A vacuum ejector's nozzle and diffusers are loaded from below into one upright bore. This part closes the bore, carries the stack and turns the exhaust toward the front. Heights count from the housing's lower face.

- Housing bore: 7.6 mm at the bottom, 7.47 mm at 7.5 mm
- Exhaust space round the bore, with its window in front: 7.5 to 16.5 mm high, 11 mm wide
- Keyway at the rear: 2 mm wide, 1.3 mm high, reaching 4.7 mm from the axis
- An M2.5 screw crosses the bore's axis from front to rear at 3.7 mm
- The lowest diffuser, 6.8 mm across with a 4.8 mm outlet, rests on it at 14 mm
- Push from the stack: 24 N at 0.7 MPa supply, 36 N at the 1.05 MPa proof test
- 5 to 50 °C; one per unit, 30,000 a year

Three jobs fall to one small moulding: support, exhaust bend and closure. Glass-filled PBT is stiff enough, and the mould forms the bend and the cross hole directly.

The screw that already crosses the bore holds the plug through a 2.6 mm hole, so no thread or clip is needed. At proof, 36 N on about 2.5 x 7.4 mm of screw is 2 MPa, and 2.5 mm of solid plastic lies between the hole and the exhaust pocket.

The pocket is 5 mm wide and open at the top and front. Its front opening of about 32 mm² is well above the diffuser's 18 mm² outlet, so the bend does not throttle the exhaust. The lands beside it carry the diffuser.

A key 1.8 mm wide fits the housing's slot. It points the pocket at the window and lines up the hole for the screw. The round body is 7.45 mm at the bottom and tapers with the bore, so it slides in by hand.

CAD program (OpenSCAD, mm):

```openscad
// Bore plug. Carries the stack, turns the exhaust forward, is keyed, and is pinned by the low stack screw

$fn = 96;

DRAFT = 0.5;  // on the mouldings' sides
STACK_SCREWS = [[-5.4, 60], [5.4, 60], [0, 3.7]];  // y and z of the housing's three screws; the last, low one crosses this plug
BORE_D = 7.6;
EXHAUST_MOUTH = [7.5, 16.5];
PLUG_H = 14;
KEY_L = 4.5;  // on the bore plug
KEY_W = 1.8;
KEY_H = 1.2;

// Round boss that narrows toward its top
module boss(h, d, taper = 0) {
    cylinder(h = h, r1 = d / 2, r2 = d / 2 - h * tan(taper));
}

// Block along x over the spans u in y and v in z, with rounded edges; it narrows toward its end
module pocket(start, end, u, v, r, taper) {
    l = end - start;
    translate([start, 0, 0])
        rotate([90, 0, 90])
            hull()
                for (y = [u[0] + r, u[1] - r], z = [v[0] + r, v[1] - r])
                    translate([y, z, 0])
                        cylinder(h = l, r1 = r, r2 = r - l * tan(taper));
}

module bore(start, end, centre, d) {
    translate([start, centre[0], centre[1]])
        rotate([90, 0, 90])
            cylinder(h = end - start, d = d);
}

module plug() {
    difference() {
        union() {
            boss(PLUG_H, BORE_D - 0.15, DRAFT);
            translate([0, -KEY_W / 2, 0])
                cube([KEY_L, KEY_W, KEY_H]);
        }
        pocket(-BORE_D / 2, 2.2, [-2.5, 2.5], [EXHAUST_MOUTH[0], PLUG_H + 3], 1, 2);
        bore(-BORE_D, BORE_D, STACK_SCREWS[2], 2.6);
    }
}

plug();
```
